- Two of these close the front of a crane head, left and right of the boom's servo. They keep splashes off the circuit boards, which should stay visible for fault-finding.
- Datum: the head's turning axis, x = 0, with x to the rear; y = 0 in the middle; z = 0 at the base's underside.
- The base's front edge is at x -1. The side walls' inner faces are at y ±57. The roof's underside is at z 78. Walls and roof are clear acrylic.
- The servo's stand comes out between the panes, 40 mm wide. Leads beside it reach to y 22.5.
- The boom's fork, 52 mm wide, swings on a pin at x -20, z 57, with a radius of 14.
- No load but knocks in handling.
- 12 a year.

The pane must be clear and bond to acrylic walls, so it is acrylic too. It is a plain rectangle, laser-cut, with square edges that are glued to the side wall and the roof. It needs no holes or screws.

The thickness is 3 mm. From the base's edge at x -1 it reaches to x -4, and the fork swings no further back than x -6. That leaves 2 mm.

The width is 34 mm, from the side wall at y 57 to y 23. This passes the leads by 0.5 mm and the stand by 3 mm, so the opening between the two panes is no wider than the servo and its leads need. The height of 78 mm fills the front from the base's underside to the roof. Left and right are the same piece.

The model, in CadQuery:

```python
"""Front pane, drawn flat: x runs across the head from the pane's middle (y 40 or -40 in the head), y up from the base's underside, z to the rear from the front face at the head's x -4."""

import cadquery as cq

HEAD_H = 81
PANE = 3

length = 34
width = HEAD_H - PANE

result = cq.Workplane("XY").box(length, width, PANE, centered=(True, False, False))
```
